- Closes the front of an actuator's cover tube, and guides, seals and wipes the rod that slides through it.
- Datum: the tube's axis and the cap's inner end, z = 0; the tube ends at z 24.
- Cover tube: M48x1 inside from z 0 to 11, then a plain 48.6 mm bore. The joint takes a 46 x 1.5 O-ring.
- Liner in the tube: 46.4 mm outside, 43.4 mm inside. It ends at z 0, and the cap's inner end is tightened against it.
- Rod: 28.6 mm, polished, moving at 19 mm/s.
- To be housed, from inside to outside: a guide bush 31.8 mm across and 7.5 long, a 28 x 2.5 O-ring as rod seal, and a snap-in wiper for a 38.1 mm groove with a 34.8 mm mouth.
- Side load from the rod: up to about 400 N.
- It is tightened from the front, where only the end face can be reached.
- Mud, dust and pressure washing.
- 20,000 needed each year.

Four ring grooves for bush and seals, three of them inside, cannot be cast without machining them afterwards. So I turn the cap from 6061-T6 tube, which puts the thread and all seal grooves on one axis.

The bore is 29.2 mm, 0.3 mm clear of the rod on each side, so the bush touches first. Its groove is 7.8 mm wide. The rod seal's groove is 32.8 mm across, which leaves 2.1 mm for a 2.5 mm cord, a squeeze of 16 %. The outer groove, 46.3 mm in a 48.6 mm bore, leaves 1.15 mm for a 1.5 mm cord. It lies beyond the thread, so water is stopped before it reaches the thread.

The outer groove and the wiper's groove overlap along the axis, but 4.1 mm of wall remains between them. For tightening, four slots 1.5 mm deep in the end face take a face spanner. They lie outside the wiper's groove.

CAD program (build123d, mm):

```python
"""Tube cap."""

import math
from build123d import *

EDGE, LEAD_IN = 0.3, 20  # broken edges of turned pieces, and the angle of a mouth that an O-ring enters
CAP_THREAD, CAP_THREAD_L, CAP_BORE, CAP_L = 48, 11, 48.6, 24  # M48x1
ROD_D = 28.6
GUIDE_GROOVE = (31.8, 2.5, 10.3)
CAP = [(CAP_THREAD, 0, CAP_THREAD_L + 1), (CAP_BORE - 0.1, CAP_THREAD_L + 1, CAP_L)]
CAP_INSIDE = [(ROD_D + 0.6, 0, 20), (34.8, 20, CAP_L)]
CAP_RELIEF, CAP_GROOVE = (CAP_THREAD - 1.5, CAP_THREAD_L, CAP_THREAD_L + 2), (46.3, 17, 19.1)
ROD_SEAL_GROOVE, WIPER_GROOVE = (32.8, 12.5, 15.8), (38.1, 17.5, 22.3)  # for a 1 1/8 inch wiper
NOTCH_W, NOTCH_DEPTH, NOTCH_R, NOTCH_L = 1.5, 1.5, 21.5, 3.5


def contour(steps, side=1):
    """(r, z) along turned steps with their edges broken, or (r, z, radius) at a rounded one; side is -1 in a bore."""
    points = []
    for k, (d, start, end, *radius) in enumerate(steps):
        for z, way in ((start, 1), (end, -1)):
            rise = side * (d - steps[k - way][0]) / 2 if 0 <= k - way < len(steps) else math.inf
            if radius and z == end:
                points += [(d / 2, z, *radius)] if side > 0 else [(d / 2, z - radius[0]), (d / 2 + radius[0] * math.tan(math.radians(LEAD_IN)), z)]
            elif rise > 2 * EDGE:
                points += [(d / 2 - side * EDGE, z), (d / 2, z + way * EDGE)][::way]
            else:
                points.append((d / 2, z + way * max(2 * rise, 0)))  # a low step is a ramp
    return points


def half_section(outside, inside=None, grooves=(), inner_grooves=()):
    """What is revolved about z."""
    bore = contour(inside, -1) if inside else [(0, outside[0][1]), (0, outside[-1][2])]
    with BuildSketch(Plane.XZ) as section:
        Polygon(*(point[:2] for point in contour(outside)), *bore[::-1], align=None)
        for r, z, radius in (point for point in contour(outside) if len(point) == 3):
            fillet(section.vertices().sort_by_distance((r, z, 0))[0], radius)
        for cuts, align in ((grooves, Align.MIN), (inner_grooves, Align.MAX)):
            for d, start, end in cuts:
                with Locations((d / 2, start)):
                    Rectangle(d / 2, end - start, align=(align, Align.MIN), mode=Mode.SUBTRACT)
    return section.sketch


with BuildPart() as part:
    revolve(half_section(CAP, CAP_INSIDE, [CAP_RELIEF, CAP_GROOVE], [GUIDE_GROOVE, ROD_SEAL_GROOVE, WIPER_GROOVE]), Axis.Z)
    with BuildSketch(Plane.XY.offset(CAP_L)):
        with PolarLocations(NOTCH_R, 4, 45):
            SlotOverall(NOTCH_L, NOTCH_W)
    extrude(amount=-NOTCH_DEPTH, mode=Mode.SUBTRACT)

result = part.part
```
